- Closes the battery box under a small indoor robot and carries six AA cells (162 g). Opened by hand, without tools, often.
- Datum: floor under the middle of the wheel axle; x across, y rearward, z up, in mm.
- Box underside: z 17, x ±55, y -19 to 47.
- Cells lie along x, 14.3 in diameter, axes at z 26.4 and y -9.7, 5.6, 22.4 and 37.7. The wall between the two rooms has notches 2.2 wide at x ±15 and ±38, up to z 22.3.
- Front: two pockets in the base at x ±15, each 9.8 wide, z 14.8 to 17.6, running from y -19 to -22.8.
- Rear: two openings through the base's plate (z 21.8 to 24) at x ±32, each 16.8 wide, y 47 to 55.2.
- Keep clear of: motor clip tabs (x beyond 52, y within ±13.7, down to z 16); a caster socket of radius 16.8 about y 63.5; a circuit board above z 35.4.
- Stay 10 above the floor.
- One a year.

The cover must hold the cells up and open by hand, so it hooks in at the front and latches behind. One piece a year rules out a mould. Sintered PA12 bends well and needs no supports under the latches.

The plate is 2 mm thick. Four ribs, 1.6 mm thick, run through the notches, stiffen it and cradle the cells with 0.2 mm of play. Their ends slope so that the cover can swing.

Two toes, 9 mm wide and 3 mm long, taper from 2 to 1.2 mm and slide freely into the front pockets. Each rear latch is a 1.6 mm strip that goes up through its opening, over at z 34, and down again. That gives about 28 mm of spring in little height. Its barb rests 0.9 mm over the plate's edge, and a tab reaches 2.5 mm below the cover for a finger.

The sides are notched for the clip tabs, and a shallow arc clears the caster socket by 0.3 mm.

The model, in CadQuery:

```python
"""Battery cover. Its toes slide into the keepers; then it swings shut and the latches catch on top of the base's plate."""

import cadquery as cq

SIDES = (1, -1)  # left, right
PLAY = 0.2  # printed pieces that push together
LEAD_IN = 0.4
BASE_R = 81.5
RIM_LOW = 15
PLATE_TOP = 24
CELL_D = 14.3
CELL_L = 50.3
ROW_STEP, ROW_ROOM, CELL_Z, SHORT_Y, LONG_Y = 15.3, 7.5, 26.4, -2.05, 30.05
CONTACT_T = 0.5
CONTACT_BOSS = (8, 4.5, 0.8)
COIL_FITTED = 4
CONTACT_ROOM = 2 * CONTACT_T + CONTACT_BOSS[2] + COIL_FITTED
LONG_X, SHORT_X = CELL_L + CONTACT_ROOM / 2, (CELL_L + CONTACT_ROOM) / 2
SECTION_HALF = ROW_STEP / 2 + ROW_ROOM
BOX_WALL = 1.8
BOX_X, BOX_FRONT, BOX_REAR = LONG_X + BOX_WALL, SHORT_Y - SECTION_HALF - BOX_WALL, LONG_Y + SECTION_HALF + BOX_WALL
CRADLE_T, CRADLE_H, CRADLES_X = 1.6, 4.4, (15, 38)
COVER_T, COVER_PLAY = 2, 0.3
TOE_X = CRADLES_X[0]
TOE_W = 9
TOE_L = 3
TOE_TIP = 1.2
LATCH_X, LATCH_W, LATCH_T, LATCH_IN, LATCH_GAP = 32, 16, 1.6, 0.9, 4  # two finger latches behind
LATCH_TOP, LATCH_BEND, LATCH_TAB, LATCH_BARB, LATCH_HEAD = 34, 3, 2.5, 1, 3.5
LATCH_OUT = LATCH_IN + 2 * LATCH_T + LATCH_GAP
CLIP_Y = 13
CLIP_BARB = 0.7
SEAT_X = (45, 65.5)
CASTERS_Y = (63.5, -52)
SOCKET_R = 16.8

SECTIONS = ((LONG_X, LONG_Y), (SHORT_X, SHORT_Y))  # half length, middle


def cell_cradles(z, play):
    """Ribs across both rooms between two heights, hollowed to the cells."""
    front, rear = BOX_FRONT + BOX_WALL + play, BOX_REAR - BOX_WALL - play
    ribs = cq.Workplane("YZ")
    for x in CRADLES_X:
        for side in SIDES:
            # the cover's ribs slope at their ends, so that it can swing
            ribs = ribs.union(
                cq.Workplane("YZ", origin=(side * x, 0, 0))
                .polyline([(front, z[0]), (rear, z[0]), (rear - LATCH_BARB, z[1]), (front + z[1] - z[0], z[1])])
                .close()
                .extrude(CRADLE_T / 2, both=True)
            )
    for x, y in SECTIONS:
        cells = (
            cq.Workplane("YZ")
            .pushPoints([(y + row * ROW_STEP / 2, CELL_Z) for row in SIDES])
            .circle(CELL_D / 2 + PLAY)
            .extrude(x, both=True)
        )
        ribs = ribs.cut(cells)
    return ribs


top, bend = RIM_LOW + COVER_T, (LATCH_IN + LATCH_BEND, LATCH_TOP - LATCH_BEND)

# the battery box in plan, notched for the motor clips
cover = (
    cq.Workplane("XY", origin=(0, 0, RIM_LOW))
    .moveTo(0, (BOX_FRONT + BOX_REAR) / 2)
    .rect(2 * BOX_X, BOX_REAR - BOX_FRONT)
    .extrude(COVER_T)
    .pushPoints([(side * BASE_R, 0) for side in SIDES])
    .rect(2 * (BASE_R - SEAT_X[0]), 2 * (CLIP_Y + CLIP_BARB + 2 * PLAY))
    .cutBlind(COVER_T)
)
# clears the rear caster's socket
cover = cover.cut(
    cq.Workplane("XY", origin=(0, CASTERS_Y[0], RIM_LOW)).circle(SOCKET_R + COVER_PLAY).extrude(COVER_T)
)
cover = cover.union(cell_cradles((top, CELL_Z - CRADLE_H), PLAY))

for side in SIDES:
    toe = (
        cq.Workplane(cq.Plane((side * TOE_X, BOX_FRONT, 0), (0, -1, 0), (-1, 0, 0)))
        .polyline([(0, RIM_LOW), (TOE_L - LEAD_IN, RIM_LOW), (TOE_L, RIM_LOW + LEAD_IN), (TOE_L, RIM_LOW + TOE_TIP), (0, top)])
        .close()
        .extrude(TOE_W / 2, both=True)
    )
    # each latch goes up through the plate, over, and down to a tab that a finger presses forward
    latch = (
        cq.Workplane("YZ", origin=(side * LATCH_X, BOX_REAR, 0))
        .moveTo(0, RIM_LOW)
        .lineTo(LATCH_IN + LATCH_T, RIM_LOW)
        .lineTo(LATCH_IN + LATCH_T, bend[1])
        .threePointArc((bend[0], LATCH_TOP - LATCH_T), (bend[0] + LATCH_BEND - LATCH_T, bend[1]))
        .lineTo(LATCH_OUT - LATCH_T, PLATE_TOP)
        .lineTo(LATCH_OUT - LATCH_T, RIM_LOW - LATCH_TAB)
        .lineTo(LATCH_OUT, RIM_LOW - LATCH_TAB)
        .lineTo(LATCH_OUT, PLATE_TOP)
        .lineTo(LATCH_OUT + LATCH_BARB, PLATE_TOP)
        .lineTo(LATCH_OUT + LATCH_BARB, PLATE_TOP + LEAD_IN)
        .lineTo(LATCH_OUT - LEAD_IN, PLATE_TOP + LATCH_HEAD)
        .lineTo(bend[0] + LATCH_BEND, bend[1])
        .threePointArc((bend[0], LATCH_TOP), (LATCH_IN, bend[1]))
        .lineTo(LATCH_IN, top)
        .lineTo(0, top)
        .close()
        .extrude(LATCH_W / 2, both=True)
    )
    cover = cover.union(toe).union(latch)

result = cover
```
